A gyro can hangs on rubber mounts, but the 2.7 kg it carries has its centre 2.6 mm below theirs, so sideways shaking would rock it. This weight corrects that, and must allow a small trim on each finished unit. It sits on a shelf 62 mm above the mounts' centre. Taking the shelf's top as datum, the shelf has a 48 mm bore and three M2.5 threads at radius 28 (15, 135 and 255°); a 65 mm recess wall surrounds it to 2 mm, a circuit board lies at 4.5 mm, and a 24 mm silicone grommet for wires must be held in the middle, from 0.5 to 3.5 mm. Light paths nearby are sensitive to magnetism. 300 are needed a year.

The correction is 2.7 kg × 2.6 mm = 7.0 kg mm. At a lever of about 63 mm that takes 111 g, in a space only 4.5 mm high.

Brass fits: the ring weighs 122 g, where aluminium of the same size would weigh 39 g. Carbon steel would come to 113 g, which leaves only 2 g for the trim, and is magnetic. Brass also drills cleanly, and the top face is drilled to trim each unit.

The ring is turned from bar, 64.4 mm outside and 4 mm thick, which leaves 0.5 mm under the board. A 47.9 mm pilot, 2.5 mm deep, centres it in the shelf and adds weight in space that is otherwise empty. The 24 mm bore holds the grommet. Three counterbores, 2.6 mm deep, keep the 2.5 mm screw heads below the top.

The pilot's depth is set by the trim. Drilling only takes weight off, so the ring must start too heavy. With a pilot 1.5 mm deep it would weigh 111 g and have at most 1 g to spare, and a unit whose centre comes out low could not be put right. The 3.5 mm thick shelf has room for 1 mm more. That adds 1.35 cm³ × 8.5 g/cm³ = 11.5 g at a lever of 60 mm, or 0.7 kg mm, which moves the centre of the whole by 0.25 mm. An average unit is drilled by about that much, a low one by less, and one that is 0.25 mm low not at all.

The model, in CadQuery:

```python
"""Balance ring."""

import math
import cadquery as cq

LEAD = 0.5  # lead-in chamfers
CLEAR = {2: 2.4, 2.5: 2.7, 3: 3.4}  # clearance holes
SHELF_ID = 48
BALANCE_D = 64.4
BALANCE_T = 4
BALANCE_PILOT = 2.5  # makes the ring about 11 g too heavy for an average unit, to be drilled away as trim
BALANCE_PLAY = 0.1
BALANCE_BOLT_R, BALANCE_BOLT_AT, BALANCE_CBORE, BALANCE_SINK = 28, (15, 135, 255), 5, 2.6
BOARD_EYE = 24


def polar(r, degrees):
    return r * math.cos(math.radians(degrees)), r * math.sin(math.radians(degrees))


BALANCE_BOLTS = [polar(BALANCE_BOLT_R, a) for a in BALANCE_BOLT_AT]
BALANCE_PILOT_R = (SHELF_ID - BALANCE_PLAY) / 2
BALANCE_OUTSIDE = [(BALANCE_PILOT_R - LEAD, -BALANCE_PILOT), (BALANCE_PILOT_R, LEAD - BALANCE_PILOT), (BALANCE_PILOT_R, 0), (BALANCE_D / 2, 0), (BALANCE_D / 2, BALANCE_T)]
BALANCE_INSIDE = [(BOARD_EYE / 2, BALANCE_T), (BOARD_EYE / 2, LEAD - BALANCE_PILOT), (BOARD_EYE / 2 + LEAD, -BALANCE_PILOT)]

result = (
    cq.Workplane("XZ")
    .polyline(BALANCE_OUTSIDE + BALANCE_INSIDE)
    .close()
    .revolve(360, (0, 0), (0, 1))
    .copyWorkplane(cq.Workplane("XY", origin=(0, 0, BALANCE_T)))
    .pushPoints(BALANCE_BOLTS)
    .cboreHole(CLEAR[2.5], BALANCE_CBORE, BALANCE_SINK)
)
```
